The body of a robot joint holds the drive and carries a link at its side. Datum: output seam, z = 0, z towards the cover.

- Reducer: 115 mm body, 142 × 11 mm flange with its back at z = 25, twelve M5×20 on 132 mm.
- Stator: 115 mm, bonded, z = 68 to 93, keyed by a 4 mm dowel.
- Rear plate: 112 mm pilot, seat at z = 103, four M4×16 on 123 mm.
- Output flange: turns in the mouth; a 2.62 mm sealing ring at z = 4.5 runs on its 140.6 mm track.
- Side link: axis at z = 85, seam 103 mm out; 136 mm spigot, 13 mm long, sixteen radial M4 countersunk screws (countersinks 6.4 mm inside, the link's threads 6.25 mm, which draws the seam shut), 4 mm dowel, 12 mm cover band.
- Cover: seam at z = 142, tilted 25°, higher above the link.
- Wires pass from cover to link.
- 500 N m at the link; splashes; low weight.
- 2,000 yearly, tooling under €30,000.

Wires must get past the motor into the side link, so the stator sits in a sleeve that stands free inside a barrel. The space round the sleeve cannot be drawn from a die. A356 is therefore cast in a gravity die on a sand core, treated to T6 and bored.

One 115 mm bore serves both reducer and stator, which keeps them in line. It narrows to 112 mm at z = 93, and this ledge stops the stator. The sleeve is 131 mm outside, leaving 8 mm of wall for the dowel and, behind the ledge, 9.5 mm for the rear plate's threads. The barrel's wall is 5 mm, with about 9 mm of room for wires at its belly.

At the side collar, 149 mm over 136 mm, 500 N m gives about 6 MPa across the screw holes, so casting and stiffness set the walls.

The sealing ring lies in a groove in the mouth and stands still; the casting does not wear. A notch in the collar takes the link's dowel.

CAD program (FreeCAD, mm):

```python
"""Large housing."""

import math
import FreeCAD as App
import Part
from FreeCAD import Vector

d, belly, crown, axis, top, reach, seam, blend, wall = 152, 159, 140, 85, 186, 103, 142, (8, 13), 5
band, spigot, seam_m, seam_n, seam_in = 12, 136, 4, 16, 6.4
gear_d, gear_flange, gear_pcd, gear_m, gear_screw, gear_body, seat, gear_end = 142, 11, 132, 5, 20, 115, 25, 55
stator, stack = 115, 25
ledge, sleeve, sleeve_d, plate_pcd, plate_m = 42, 103, 131, 123, 4
SEAM_SLOPE = 25
RUNNING_GAP = 0.6
BAND_T = 1.5
SPIGOT_PLAY = 0.04
LIP = 2
LEAD_IN = 0.5
PIN = 4
PIN_AT = 180
NOTCH_IN = 3.5
SEAL_GROOVE = 3
SEAL_GLAND = 2.4
SEAL_Z = 4.5
GEAR_SCREWS = 12
STUB = 10
ROOT_R = 2.5
PLATE_ANGLES = (45, 135, 225, 315)
flange = band + 1
stack_start = gear_end + STUB + 3
stack_end = stack_start + stack
pilot_d = stator - 3
mouth = gear_d + 1
track = mouth - SEAL_GLAND
PITCH = {4: 0.7, 5: 0.8}
CLEAR = {4: 4.5}
X, Y, Z = Vector(1, 0, 0), Vector(0, 1, 0), Vector(0, 0, 1)
FLIP = App.Placement(Vector(), App.Rotation(X, 180))
OUTWARD = App.Placement(Vector(), App.Rotation(Y, 90))


def section(profile):
    """The half section of a round piece, on the XZ plane."""
    points = [Vector(r, 0, z) for r, z in profile]
    return Part.Face(Part.makePolygon(points + points[:1]))


def round_piece(profile):
    return section(profile).revolve(Vector(), Z, 360)


def drill(at, side):
    """What a hole takes away; it runs down the z of "at"."""
    r, end = side[-1]
    return round_piece([(0, side[0][1]), *side, (0, end - 0.6 * r)]).transformed(at.toMatrix())


def tapped(at, m, depth):
    r = (m - PITCH[m]) / 2
    return drill(at, [(m / 2, 0.3), (m / 2, -depth), (r, -depth), (r, -depth - 2 * PITCH[m])])


def countersunk(at, m, depth):
    r, sink = CLEAR[m] / 2, 2.24 * m
    return drill(at, [(sink / 2, 0.01), (sink / 2, 0), (r, r - sink / 2), (r, -depth)])


def reamed(at, ream, depth):
    r = (ream - 0.2) / 2
    return drill(at, [(ream / 2, 0.3), (ream / 2, 0.5 - depth), (r, 0.5 - depth), (r, -depth)])


def every(count, start=0):
    return [start + k * 360 / count for k in range(count)]


def ring_of(r, z, angles):
    """Places on a circle, looking up."""
    return [App.Placement(Vector(), App.Rotation(Z, a)) * App.Placement(Vector(r, 0, z), App.Rotation()) for a in angles]


def spokes(r, z, angles):
    """Places on a cylinder, looking outward."""
    return [at * OUTWARD for at in ring_of(r, z, angles)]


def tube_profile(outer, inner, low, high):
    return [(inner / 2, low), (outer / 2, low), (outer / 2, high), (inner / 2, high)]


# the arc that gives a barrel its belly
skin_arc = Part.Arc(Vector(d / 2, 0, 0), Vector(belly / 2, 0, axis), Vector(crown / 2, 0, top)).toShape().Curve


def skin_r(z):
    return skin_arc.Center.x + math.sqrt(skin_arc.Radius ** 2 - (z - skin_arc.Center.z) ** 2)


def turned(arc, points):
    """A round piece whose half section is an arc and a line through points."""
    wire = Part.Wire([arc.toShape(), *Part.makePolygon(points).Edges])
    return Part.Face(wire).rotated(Vector(), Z, 160).revolve(Vector(), Z, 360)


def barrel(low, high, less=0):
    """The barrel between two heights; less: so far inside its skin."""
    side = [Vector(skin_r(z) - less, 0, z) for z in (low, (low + high) / 2, high)]
    return turned(Part.Arc(*side), [side[2], Vector(0, 0, high), Vector(0, 0, low), side[0]])


def loop(points):
    curve = Part.BSplineCurve()
    curve.interpolate(Points=points, PeriodicFlag=True, Parameters=[float(k) for k in range(len(points) + 1)])
    return Part.Wire([curve.toShape()])


def branch():
    """The branch, lofted through saddles from just under the barrel's skin to the groove of its band."""
    r, end, (below, above) = d / 2, reach - band, blend
    spread = math.asin(r / (belly / 2)) + math.radians(11)
    rails = []
    for a in every(32, 11):
        c, s = math.cos(math.radians(a)), math.sin(math.radians(a))
        z, turn = axis + (r + (above + below + (above - below) * s) / 2) * s, spread * c
        normal = Vector(math.cos(turn), math.sin(turn), skin_r(z - 0.5) - skin_r(z + 0.5))
        root, tip = Vector(skin_r(z) * normal.x, skin_r(z) * normal.y, z), Vector(end, r * c, axis + r * s)
        rails.append((root - normal * 0.2, tip - Vector((tip - root).dot(normal) / normal.x, 0, 0), tip))
    saddles = [loop([a * (1 - t) ** 2 + b * (2 * t * (1 - t)) + c * (t * t) for a, b, c in rails]) for t in (0, 0.2, 0.4, 0.6, 0.8, 1)]
    heart = loop([Vector(-r / 2, tip.y / 3, axis + (tip.z - axis) / 3) for _, _, tip in rails])
    faces = [*Part.makeLoft(saddles, False, False, False, 8).Faces, *Part.makeLoft([heart, saddles[0]], False, True).Faces,
             Part.Face(heart), Part.Face(saddles[-1])]
    skin = Part.Compound(faces)
    skin.sewShape()
    solid = Part.makeSolid(skin.Shells[0])
    if not solid.isValid():
        solid.fix(1e-7, 1e-7, 1e-3)
    return solid


# the mouth of the branch, looking outward
branch_end = App.Placement(Vector(reach, 0, axis), App.Rotation(Y, 90))
seam_plane = App.Placement(Vector(0, 0, seam), App.Rotation(Y, -SEAM_SLOPE))


def seam_screw_places():
    """Round a collar whose mouth lies on z = 0 and whose body lies below it."""
    return spokes(d / 2 - BAND_T, -seam_in, every(seam_n, 180 / seam_n))


def notch_place():
    """On the band's seat at the collar's mouth; its x runs into the collar."""
    return spokes(d / 2 - BAND_T, 0, [PIN_AT])[0]


def collar_notch(at):
    """It takes the spigot's dowel, so that the seam closes in one position only."""
    half, z = (PIN + SPIGOT_PLAY) / 2, 0.5
    start, end = Vector(NOTCH_IN, -half, z), Vector(NOTCH_IN, half, z)
    sides = Part.makePolygon([end, Vector(LEAD_IN, half, z), Vector(-LEAD_IN, half + 2 * LEAD_IN, z),
                              Vector(-LEAD_IN, -half - 2 * LEAD_IN, z), Vector(LEAD_IN, -half, z), start])
    arc = Part.Arc(start, Vector(NOTCH_IN + half, 0, z), end)
    notch = Part.Face(Part.Wire([arc.toShape(), *sides.Edges])).extrude(Vector(0, 0, (spigot - d) / 2))
    return notch.transformed((at * notch_place()).toMatrix())


def collar_holes(at):
    return [countersunk(at * p, seam_m, (d - spigot) / 2) for p in seam_screw_places()]


def collar_bore():
    return [(0, 1), (spigot / 2 + LEAD_IN + 1, 1), (spigot / 2, -LEAD_IN), (spigot / 2, -flange - 2), (0, -flange - 2)]


def tee(low, high):
    """Barrel, branch and the seat of the branch's band."""
    band_seat = Part.makeCylinder(d / 2 - BAND_T, band + 1, Vector(0, 0, -band - 1)).transformed(branch_end.toMatrix())
    return barrel(low, high).fuse(branch()).fuse(band_seat)


def housing_bore():
    """The mouth and the seats of gear, stator and bearing plate, from outside inward."""
    return [(mouth / 2 + LEAD_IN, RUNNING_GAP), (mouth / 2, LIP), (mouth / 2, seat), (gear_body / 2 + LEAD_IN, seat), (gear_body / 2, seat + LEAD_IN),
            (stator / 2, stack_end), (pilot_d / 2, stack_end), (pilot_d / 2, sleeve - LEAD_IN), (pilot_d / 2 + LEAD_IN, sleeve)]


def seal_groove():
    """Its lower and upper flank, and the diameter of its floor."""
    return SEAL_Z - SEAL_GROOVE / 2, SEAL_Z + SEAL_GROOVE / 2, track + 2 * SEAL_GLAND


def housing_room():
    """What the core leaves round the stator's sleeve, behind it and in the branch."""
    place = App.Placement(Vector(0.25 * d, 0, axis), App.Rotation(Y, 90))
    room = Part.makeCylinder(spigot / 2 + 0.5, reach - flange - 1 - 0.25 * d).transformed(place.toMatrix())
    room = room.fuse(barrel(ledge, top, wall))
    room = room.cut(barrel(0, ledge + 0.5, 2))
    # the sleeve, with a fillet at its root
    r, floor = sleeve_d / 2, ledge + 0.5
    near = ROOT_R * (1 - math.sqrt(0.5))
    start, end = Vector(r + ROOT_R, 0, floor), Vector(r, 0, floor + ROOT_R)
    root = Part.Arc(start, Vector(r + near, 0, floor + near), end)
    return room.cut(turned(root, [end, Vector(r, 0, sleeve), Vector(0, 0, sleeve), Vector(0, 0, 0), Vector(r + ROOT_R, 0, 0), start]))


def stator_pin_place(r):
    """Through the sleeve, from the branch."""
    return spokes(r, stack_end - PIN, [0])[0]


def housing_holes():
    return [*(tapped(p * FLIP, gear_m, gear_screw - gear_flange + 1.5) for p in ring_of(gear_pcd / 2, seat, every(GEAR_SCREWS, 15))),
            *(tapped(p, plate_m, 8.5) for p in ring_of(plate_pcd / 2, sleeve, PLATE_ANGLES)), *collar_holes(branch_end),
            reamed(stator_pin_place(sleeve_d / 2), PIN, (sleeve_d - stator) / 2 + 1.5)]


low, high, floor = seal_groove()
body = tee(RUNNING_GAP, top)
body = body.cut(housing_room())
body = body.cut(Part.makeBox(400, 400, 200, Vector(-200, -200, 0)).transformed(seam_plane.toMatrix()))
body = body.cut(round_piece([(0, RUNNING_GAP), *housing_bore(), (0, sleeve)]))
body = body.cut(round_piece(tube_profile(floor, track, low, high)))
body = body.cut(round_piece(collar_bore()).transformed(branch_end.toMatrix()))
body = body.cut(collar_notch(branch_end))
body = body.cut(housing_holes())

result = body
Part.show(result)
```
